A servo motor's rotor is balanced by drilling away metal, and neither its magnets nor its core may be drilled. One ring at each end of the core provides that metal.

- Shaft: steel, 40.06 across, with 6 to 7 mm of length free for each ring.
- The core beside it carries magnets from 64 to 70 across, and the ring should also back their ends.
- The rotor turns inside a fixed insulator of 73 bore.
- It must not lead flux from one magnet to the next.
- It has to stay tight on a rotor at well over 100 °C, at 2,000 rpm.
- 8,000 a year.

Flux rules out steel next to the magnets. Aluminium is non-magnetic, drills easily and costs little, but it grows more than the shaft. The fit has to allow for that.

The bore is 39.97, so the ring goes on 0.09 tight. On a 40 mm diameter aluminium gains about 0.00046 mm per kelvin on steel, and the nominal grip would last for some 190 K of warming. A JS7 tolerance on the bore keeps most of that.

At 69 across, the ring has a flat face up to 68, inside its chamfer, which backs 2 of the magnets' 3 mm. It stays just inside their outer diameter, with 2 mm to the insulator. It is 6 thick, the length available, for the most metal to drill. Turned from thick-walled tube, little of it becomes chips. Chamfers of 0.5 on all edges help it start on the shaft, whichever way round it goes.

The model, in CadQuery:

```python
"""Balancing ring."""

import cadquery as cq

LEAD_IN = 0.5
CORE_BORE = 40
CORE_PRESS = 0.06
BALANCE_D, BALANCE_T, BALANCE_PRESS = 69, 6, 0.09
BALANCE_BORE = CORE_BORE + CORE_PRESS - BALANCE_PRESS


result = (
    cq.Workplane("XY")
    .circle(BALANCE_D / 2)
    .circle(BALANCE_BORE / 2)
    .extrude(BALANCE_T)
    .faces("<Z or >Z")
    .edges()
    .chamfer(LEAD_IN)
)
```
